- Finger grip for raising a sliding clamp bar inside a wet tank. It also stops the bar at the top of its travel.
- Datum: the bar's side face, outward positive.
- The bar has an M5 thread through its full 19.4 mm width.
- A fixed wall stands from 0.3 to 4.3 mm, with a slot 7.6 wide along the bar's path. The pin must run in it without pinching the wall.
- Beyond the wall, 12 mm is free.
- A gloved finger lifts from below; a stuck bar takes about 17 N.
- It is screwed in from outside, after the bar has been laid behind the wall.
- Buffer and mild detergent, 4 to 45 °C, no metal.
- 6,000 a year.

This is a small round part with a thread and a shoulder, so it is turned from acetal rod and needs no mould. Acetal runs well in the slot and doesn't corrode in buffer.

The 7 mm shank has 0.3 play each side in the slot. It is 4.4 long and seats on the bar, so the head stays 0.1 clear of the wall when the pin is tight. The head is 10 mm across, too wide for the slot, and 6 long for a fingertip, with its outer edge rounded to 2.

The M5 stud is 10 long, with a 0.6 chamfer to start it and a relief 3.8 by 1.5 so that the shoulder seats fully. The relief is the weak point. With 17 N at the middle of the head it sees 17 x 8.9 / 5.4 = 28 MPa, under half of acetal's strength.

The part in OpenSCAD (millimetres):

```openscad
// Pin.

$fn = 96;

CHEEK_WALL = 4;
PLAY = 0.3;
PIN_D = 7;
PIN_HEAD = 10;
PIN_HEAD_H = 6;
PIN_ROUND = 2;
PIN_THREAD = 5;
PIN_STUD = 10;
PIN_RELIEF = [3.8, 1.5];  // diameter, width
PIN_SHANK = CHEEK_WALL + PLAY + 0.1;

top = PIN_SHANK + PIN_HEAD_H;

// Half of a threaded stud under z = 0, with its chamfer and relief.
function stud_outline(thread, lead, length, relief) =
    let (r = thread / 2, relief_r = relief[0] / 2, relief_w = relief[1])
    [
        [0, -length],
        [r - lead, -length],
        [r, lead - length],
        [r, -relief_w],
        [relief_r, -relief_w],
        [relief_r, 0]
    ];

// Quarter arc from +x to +y around a centre.
function quarter_arc(centre, r) =
    let (steps = $fn / 4)
    [for (i = [0 : steps]) centre + r * [cos(90 * i / steps), sin(90 * i / steps)]];

module pin() {
    rotate_extrude()
        polygon(concat(
            stud_outline(PIN_THREAD, 0.6, PIN_STUD, PIN_RELIEF),
            [
                [PIN_D / 2, 0],
                [PIN_D / 2, PIN_SHANK],
                [PIN_HEAD / 2, PIN_SHANK]
            ],
            quarter_arc([PIN_HEAD / 2 - PIN_ROUND, top - PIN_ROUND], PIN_ROUND),
            [[0, top]]
        ));
}

pin();
```
